Between a robot's roll joint and its bend joint stands this hollow neck. Datum: bend axis (y) crossing the roll axis (x), x toward the tool, in mm.

- Roll reducer: face at x −293, Ø150 spigot 6 high, 24 M8 on Ø182, Ø8 dowel at y 96.
- Bend reducer: face at y −56, Ø91 spigot, ten M12 on Ø122, Ø8 dowel at x 61.
- Gear cartridge: face at y 56, Ø58 spigot, twelve M6 on Ø69.
- Two ball bearings, Ø95, together from x −90 to −54, loaded in from the rear. A spacer tube, Ø94 outside and Ø86 inside, holds them from the roll reducer's spigot at x −287. Bevel gears meet at the datum.
- Rubber stop pads, 42 × 46, lie at x −116 on faces at z ±55.
- The tool yoke swings ±125° about y. Its arms pass at y ±59, and its front needs everything beyond 77 from the y axis.
- Peak torque: 4,900 Nm on each joint.
- Grease inside, IP67 outside. 300 a year.

The yoke's arms and the pads' faces fix the neck's outside at about 110 × 110 mm, while the bearings need a 95 mm bore through it. That leaves 7.5 mm of wall at the middle of each flat, with more iron in the corners. The bend joint's 4,900 Nm then stresses the neck to about 45 MPa, which ductile iron bears well. Aluminium would also carry this, but would bend more than twice as far.

A cored sand casting suits the shape: a neck that widens to a Ø240 flange, and a cross-bored head of 75 mm radius, 2 mm inside the yoke's limit. The flange is 55 mm thick under its 24 screws, whose heads sit on a face milled round the neck.

The bearing bore is cut from the rear in one pass, and the head's two faces are milled parallel to it. Tapped ports in the head let grease in. The one in the flange is to let air out, but it opens outside the bearings' spacer tube, whose ends press on the reducer and on the rear bearing's outer ring. Air from the head passes through the open bearings into the tube, and a plain tube would catch it there. The tube's designer is therefore asked for an 8 mm cross hole at x −276, which is turned toward the port when the tube is fitted. The neck's hollow leaves 20 mm round the tube at this place, so the air has a free way from the hole to the port.

The part in build123d (millimetres):

```python
"""Wrist body."""

import math
from bisect import bisect
from functools import cache
from typing import NamedTuple
from build123d import *

STOCK = 4
DRAFT = 1.5
LEAD_IN = 0.6
PRESS = 0.02
PITCH = {3: 0.5, 4: 0.7, 5: 0.8, 6: 1, 8: 1.25, 10: 1.5, 12: 1.75, 16: 2, 20: 2.5, 24: 3}
TAP_DRILL = {3: 2.5, 4: 3.3, 5: 4.2, 6: 5, 8: 6.8, 10: 8.5, 12: 10.2, 16: 14, 24: 21}
CLEARANCE = {3: 3.4, 4: 4.5, 5: 5.5, 6: 6.6, 8: 9, 10: 11, 12: 13.5, 16: 17.5, 20: 24}
SPOT_FACE = {5: 10, 6: 16, 8: 15, 10: 18, 12: 20, 16: 26, 20: 42}
BEARINGS = {"32016": (80, 125, 29), "32010": (50, 80, 20), "N216": (80, 140, 26), "6012": (60, 95, 18), "NCF2916": (80, 110, 19),
            "6906": (30, 47, 9), "6903": (17, 30, 7), "6703": (17, 23, 4)}  # a ball bearing is pressed on one ring only, and has C3 clearance
WRIST_REAR, HEAD_R, HEAD_HALF = -293, 75, 56
WRIST_FLANGE = [(0, -297), (120, -297), (120, -250, 6), (102, -237, 6), (74, -231), (0, -231)]
NECK_ROWS = [(-240, -79, 79, -79, 79, 74), (-205, -72, 72, -69, 69, 62), (-170, -62, 62, -60, 60, 46), (-138, -55, 55, -55, 55, 32), (-30, -55, 55, -55, 55, 32)]
NECK_ROOM = [(0, -340), (70, -340), (70, -280, 8), (43, -245, 10), (43, -95), (41, -90), (41, 0), (0, 0)]
HEAD_ROOM = [(0, -100), (42, -100), (42, -49), (46, -46), (46, 36, 4), (25, 36), (25, 100), (0, 100)]
FLANGE_PAD, FLANGE_PAD_AT, FLANGE_PAD_PITCH = (24, 76, 4), (-270, -121), 60
GEAR_FLOOR = 88
X, Y, Z = Vector(1, 0, 0), Vector(0, 1, 0), Vector(0, 0, 1)
SIDES = (-1, 1)
CUT = Mode.SUBTRACT


def on(out, x=0, y=0, z=0):
    """The plane through a point that looks along out."""
    return Plane((x, y, z), x_dir=Y if out.X else X, z_dir=out)


def spot(plane, u, v):
    """A point of the plane; u and v run along the piece's other two axes, whichever way the plane looks."""
    return plane.origin + plane.x_dir * u + (Y if plane.z_dir.Z else Z) * v


def at(plane, u, v):
    return Plane(spot(plane, u, v), x_dir=plane.x_dir, z_dir=plane.z_dir)


def polar(r, angle, centre=(0, 0)):
    return centre[0] + r * math.cos(math.radians(angle)), centre[1] + r * math.sin(math.radians(angle))


def circle_of(r, count, first=0):
    return [polar(r, first + 360 * k / count) for k in range(count)]


def four(u, v, *radius):
    return [(u, v, *radius), (-u, v, *radius), (-u, -v, *radius), (u, -v, *radius)]


def oblong(wide, high, radius=0):
    return four(wide / 2, high / 2, radius)


def between(u0, u1, v0, v1, radius=0):
    return [(u0, v0, radius), (u1, v0, radius), (u1, v1, radius), (u0, v1, radius)]


def outline(corners, plane=Plane.XY):
    """The face inside the corners, each rounded by its radius."""
    points, runs = [spot(plane, *c[:2]) for c in corners], []
    for k, corner in enumerate(corners):
        here, radius = points[k], corner[2] if len(corner) > 2 else 0
        back, ahead = (points[k - 1] - here).normalized(), (points[(k + 1) % len(points)] - here).normalized()
        half = math.radians(back.get_angle(ahead)) / 2
        leg, sag = radius / math.tan(half), radius / math.sin(half) - radius
        runs.append([here + back * leg, here + (back + ahead).normalized() * sag, here + ahead * leg] if radius else [here])
    edges = []
    for run, following in zip(runs, runs[1:] + runs[:1]):
        if len(run) > 1:
            edges.append(Edge.make_three_point_arc(*run))
        edges.append(Edge.make_line(run[-1], following[0]))
    return Face(Wire(edges))


def slab(corners, plane, high):
    """The outline, extruded from the plane."""
    return Solid.extrude(outline(corners, plane), plane.z_dir * high)


def turned(profile, plane=Plane.XY, arc=360, start=0):
    """A profile of (radius, height), revolved about the plane's normal."""
    return Solid.revolve(outline(profile, on(-Y)), arc, Axis.Z).moved(plane.location * Rot(0, 0, start))


def rod(d, plane, start, end):
    return Solid.make_cylinder(d / 2, end - start, plane.offset(start))


def section(row, along):
    """A rounded box section whose two flanks lean in from the parting line."""
    place, u0, u1, v0, v1, r = row
    lean = math.tan(math.radians(DRAFT))
    return outline([(u1, 0), (u1 - lean * v1, v1, r), (u0 + lean * v1, v1, r), (u0, 0), (u0 - lean * v0, v0, r), (u1 + lean * v0, v0, r)], on(along).offset(place))


def even(rows, count):
    """Rows at even steps, on curves that pass through the given ones without overshooting."""
    places = [row[0] for row in rows]
    rates = [[(v - u) / (b[0] - a[0]) for u, v in zip(a, b)] for a, b in zip(rows, rows[1:])]
    slopes = [rates[0], *([2 * p * q / (p + q) if p * q > 0 else 0 for p, q in zip(a, b)] for a, b in zip(rates, rates[1:])), rates[-1]]
    for i in range(count):
        place = places[0] + (places[-1] - places[0]) * i / (count - 1)
        k = min(bisect(places, place), len(rows) - 1) - 1
        h = places[k + 1] - places[k]
        t = (place - places[k]) / h
        yield [(1 + 2 * t) * (1 - t) ** 2 * a + t * (1 - t) ** 2 * h * p + t * t * (3 - 2 * t) * b + t * t * (t - 1) * h * q
               for a, b, p, q in zip(rows[k], rows[k + 1], slopes[k], slopes[k + 1])]


def lofted(rows, along, count):
    with BuildPart() as part:
        loft([section(row, along) for row in even(rows, count)])
    return part.part


class Holes(NamedTuple):
    """Like holes that go into a plane; deep is to the end of the full diameter."""
    plane: Plane
    spots: list
    d: float
    deep: float
    tap: int = 0
    thread: float = 0
    kind: str = "drilled"  # or "flat", "reamed"

    def solids(self):
        r, mouth = self.d / 2, (self.tap or self.d) / 2
        step = [(mouth, -self.thread), (r, -self.thread)] if self.tap else []
        one = turned([(0, 1), (mouth, 1), *step, (r, -self.deep), (0, -self.deep - (0 if self.kind == "flat" else 0.6 * r))])
        return [one.moved(at(self.plane, *s).location) for s in self.spots]

    def threads(self):
        mouths = [spot(self.plane, *s) for s in self.spots if self.tap]
        return [thread(False, self.tap, PITCH[self.tap], p, p - self.plane.z_dir * self.thread) for p in mouths]


def thread(male, d, pitch, start, end):
    return {"male": male, "d": d, "pitch": pitch, "from": list(start), "to": list(end)}


def tapped(plane, spots, size, deep):
    return Holes(plane, spots, TAP_DRILL[size], deep + 2 * PITCH[size], size, deep)


class Bolts(NamedTuple):
    """A pattern of cap screws. A joint is the plane where the two pieces meet, looking toward the heads."""
    size: int
    length: int
    grip: float
    spots: list

    def clear(self, joint, sunk=0):
        """Clearance holes, under counterbores if the heads are sunk."""
        seats = [Holes(joint.offset(self.grip + sunk), self.spots, SPOT_FACE[self.size], sunk, kind="flat")] if sunk else []
        return [*seats, Holes(joint.offset(self.grip), self.spots, CLEARANCE[self.size], self.grip + 0.5)]

    def tapped(self, joint, through=0):
        return tapped(joint, self.spots, self.size, (through or self.length - self.grip) + 2 * PITCH[self.size])


class Dowel(NamedTuple):
    """The diamond pin that clocks a piloted joint; half of it stands in each piece."""
    d: int
    length: int
    spot: tuple

    def hole(self, face, through=0):
        return Holes(face, [self.spot], self.d, through or self.length / 2 + 3, kind="reamed")


class Seat(NamedTuple):
    """A milled round face, bore or spigot: all is cut away within d and outside spigot, from above the plane to deep under it."""
    name: str
    plane: Plane
    d: float
    deep: float = 0
    free: float = 0  # the diameter that is open before the cut
    above: float = 0
    spigot: float = 0
    fit: bool = True

    def chamfered(self):
        return self.fit and not self.above

    def solids(self):
        r, inner, top = self.d / 2, self.spigot / 2, self.above + 0.5
        mouth = [(r, -LEAD_IN), (r + LEAD_IN + top, top)] if self.chamfered() else [(r, top)]
        return [turned([(inner, top), (inner, -self.deep), (r, -self.deep), *mouth], self.plane)]


def housing(bearing):
    """The bore for a bearing's outer ring: it slides in where the inner ring runs, and is pressed in where the joint only swings."""
    return BEARINGS[bearing][1] - {"32016": 2 * PRESS, "N216": 2 * PRESS, "32010": PRESS}.get(bearing, 0)


def facing(name, plane, d, free=0, above=STOCK):
    return Seat(name, plane, d, 0, free, above, fit=False)


def recess(name, plane, d, deep, free=0):
    return Seat(name, plane, d, deep, free, fit=False)


class Flat(NamedTuple):
    """A milled flat: the stock over a rectangle of the plane is cut away."""
    name: str
    plane: Plane
    span: tuple

    def solids(self):
        return [slab(between(*self.span), self.plane, STOCK + 2)]


def machine(features):
    """Cuts the features from the part that is being built."""
    add([solid for feature in features for solid in feature.solids()], mode=CUT, clean=False)


def blend(part, solids, radius, where=bool):
    """Adds the solids to the part that is being built, with a cast fillet where they meet it."""
    add(solids)
    fillet(part.edges(Select.NEW).filter_by(where), radius)


WRIST_BOLTS = Bolts(8, 70, 55, circle_of(91, 24, 7.5))
HEAD_BOLTS = Bolts(12, 110, 84, [polar(61, side * (45 + 20 * k)) for side in SIDES for k in range(5)])
CARTRIDGE_SCREWS = Bolts(6, 45, GEAR_FLOOR - HEAD_HALF, circle_of(34.5, 12, 15))  # their 200 kN hold by friction the load of the yoke's roller bearing, which sits on the cartridge
DOWELS = {  # one in each face of each reducer
    ("J1", "case"): Dowel(10, 36, (218, 0)), ("J1", "carrier"): Dowel(10, 36, polar(170, 5)),
    ("Shoulder", "case"): Dowel(10, 36, (-180, 0)), ("Shoulder", "carrier"): Dowel(10, 36, polar(133, 45)),
    ("J4", "case"): Dowel(8, 20, (134, 0)), ("J4", "carrier"): Dowel(8, 20, (96, 0)),
    ("J5", "case"): Dowel(8, 20, polar(110, 10)), ("J5", "carrier"): Dowel(8, 20, (61, 0)),
    ("J6", "case"): Dowel(8, 20, (-94, 0)), ("J6", "carrier"): Dowel(8, 20, (56, 0)),
}


def grease_port(plane, spots, deep):
    """M10 ports into a grease room."""
    return Holes(plane, spots, TAP_DRILL[10], deep, 10, 13)


WRIST_BACK = on(-X, WRIST_REAR)
HEAD_NEAR, HEAD_FAR = (on(Y * side, y=side * HEAD_HALF) for side in SIDES)
HEAD_HOLES = HEAD_BOLTS.tapped(HEAD_NEAR)
HEAD_THROUGH = Holes(HEAD_FAR, HEAD_BOLTS.spots[0:5:3] + HEAD_BOLTS.spots[5::3], TAP_DRILL[12], 2 * HEAD_HALF - 20)  # for clamping
HEAD_PORTS = grease_port(on(X, HEAD_R), [(-18, 0), (18, 0)], 31)
NECK_VENT = grease_port(on(-Z, FLANGE_PAD_AT[0] - 6, 0, -WRIST_FLANGE[1][0]), [(0, 0)], 58)  # in line with the cross hole that is asked for in the bearings' spacer tube
FLANGE_PAD_HOLES = tapped(on(-Y, *FLANGE_PAD_AT), [(0, side * FLANGE_PAD_PITCH / 2) for side in SIDES], 6, 10)
MARK_HOLES = tapped(NECK_VENT.plane, [(12, y) for y in (-22, -14)], 4, 10)  # for the J4 zero mark
HEAD_RELIEFS = [Holes(face.offset(5), HEAD_THROUGH.spots, 16, 10) for face in (HEAD_NEAR, HEAD_FAR)]
WRIST_BOLT_FACE = Seat("bolt face", on(X, WRIST_REAR + WRIST_BOLTS.grip), 240, above=6, spigot=166)
WRIST_BODY_FEATURES = [
    facing("carrier face", WRIST_BACK, 250, 140), Seat("carrier pilot", WRIST_BACK, 150, 8, 140),
    Seat("bearing bore", on(-X, -255), housing("6012"), 201, 82, above=1), recess("gear clearance", on(-X, -54), 90, 26, 82),
    *[Flat("head face", face, (-80, 80, -80, 80)) for face in (HEAD_NEAR, HEAD_FAR)],
    Seat("reducer pilot", HEAD_NEAR, 91, 10, 84), Seat("cartridge bore", HEAD_FAR, 58, 21, 50),
    WRIST_BOLT_FACE, Holes(WRIST_BACK, WRIST_BOLTS.spots, CLEARANCE[WRIST_BOLTS.size], WRIST_BOLTS.grip + 0.5),
    *HEAD_RELIEFS, HEAD_HOLES, HEAD_THROUGH, CARTRIDGE_SCREWS.tapped(HEAD_FAR), HEAD_PORTS, NECK_VENT, FLANGE_PAD_HOLES, MARK_HOLES,
    DOWELS["J4", "carrier"].hole(WRIST_BACK), DOWELS["J5", "carrier"].hole(HEAD_NEAR),
]


@cache
def wrist_body_skin():
    with BuildPart() as head:
        add(rod(2 * HEAD_R, on(Y), -70, 70))
        add(Solid.extrude(section((-90, -HEAD_HALF - 5, HEAD_HALF + 5, -90, 90, 1), X), X * 180), mode=Mode.INTERSECT)
    with BuildPart() as part:
        add(lofted(NECK_ROWS, X, 14))
        blend(part, turned(WRIST_FLANGE, on(X)), 4)
        add([head.part, slab(oblong(*FLANGE_PAD), FLANGE_PAD_HOLES.plane, -12)])
    return part.part


def wrist_body_room():
    return turned(NECK_ROOM, on(X)).fuse(turned(HEAD_ROOM, on(Y)))


with BuildPart() as part:
    add(wrist_body_skin())
    add(wrist_body_room(), mode=CUT)
    machine(WRIST_BODY_FEATURES)

result = part.part
```
